People should see from in front and from above whether a robot vacuum is working, so a glowing strip runs over the brow where its nose meets the top deck. In the middle plane, with y rearward and z up from the floor, the nose leans back from about y -24 at z 453 to y -14 at the deck, z 499, and the edge between them has a 5 mm radius. LEDs shine from behind through a window in the nose, 12 mm wide, from z 458 to 486. On the deck a film leaves a slot 21 mm wide that ends at y 13. The strip gets knocked and wiped, and 1,000 are needed a year.

Light enters only through the nose, yet the strip has to show on the deck as well. One continuous piece that bends over the brow can lead some of it there, so I mould it in tinted, translucent polycarbonate, which also stands knocks well.

The strap is 3 mm thick and follows the cover at 0.1 mm, which leaves room for glue. It starts at z 453, 5 mm below the window, and ends on the deck at about y 12, just inside the film's slot.

It is about 19 mm wide, so some 3.5 mm lies on the cover at each side of the window. That is the bonding land, and it hides the window's edge. The sides lean inward by 0.7 degrees toward the top, so that the mould's upper half lifts off the strap. How evenly the deck end glows is to be tested.

The part in CadQuery (millimetres):

```python
"""Indicator lens."""

import math
import cadquery as cq

SKIN = [(10, 196.3, 214), (135, 195.4, 213), (260, 189, 208), (385, 173.2, 194.5), (510, 148, 173)]  # height, half width, tail radius
NOSE_Y, TAIL_Y = 136, 285  # centres of nose and tail
CORNER_R = 30
EDGE_R = 5
TOP_Z = 499
LENS_W, LENS_Z, LENS_Y = 19, 453, 12


def plan(z, half, tail, corner):
    """The body seen from above: a round nose, straight flanks and a round tail."""
    y = TAIL_Y + math.sqrt((tail - corner) ** 2 - (half - corner) ** 2)
    grow = tail / (tail - corner)
    joint = ((half - corner) * grow, TAIL_Y + (y - TAIL_Y) * grow)
    return (
        cq.Workplane("XY", origin=(0, 0, z))
        .moveTo(-half, NOSE_Y)
        .threePointArc((0, NOSE_Y - half), (half, NOSE_Y))
        .lineTo(half, y)
        .tangentArcPoint(joint, relative=False)
        .threePointArc((0, TAIL_Y + tail), (-joint[0], joint[1]))
        .tangentArcPoint((-half, y), relative=False)
        .close()
        .val()
    )


def skin(inset=0, edge=EDGE_R):
    """The body's outer shape as one solid, or what lies inset under its surface."""
    body = cq.Solid.makeLoft(
        [plan(z, half - inset, tail - inset, CORNER_R - inset) for z, half, tail in SKIN]
    )
    above = cq.Workplane("XY", origin=(0, 0, TOP_Z - inset)).rect(2000, 2000).extrude(100)
    return (
        cq.Workplane(obj=body)
        .cut(above)
        .faces(">Z")
        .edges()
        .fillet(max(edge - inset, 1))
    )


def lens_outline():
    return (
        cq.Workplane("XY", origin=(0, 0, LENS_Z))
        .center(0, LENS_Y + 0.5 - 60 / 2)
        .rect(LENS_W + 0.6, 60)
        .extrude(55, taper=0.7)
    )


def make_indicator_lens():
    """A translucent strap over the brow."""
    return skin(-3.1).cut(skin(-0.1)).intersect(lens_outline())


result = make_indicator_lens()
```
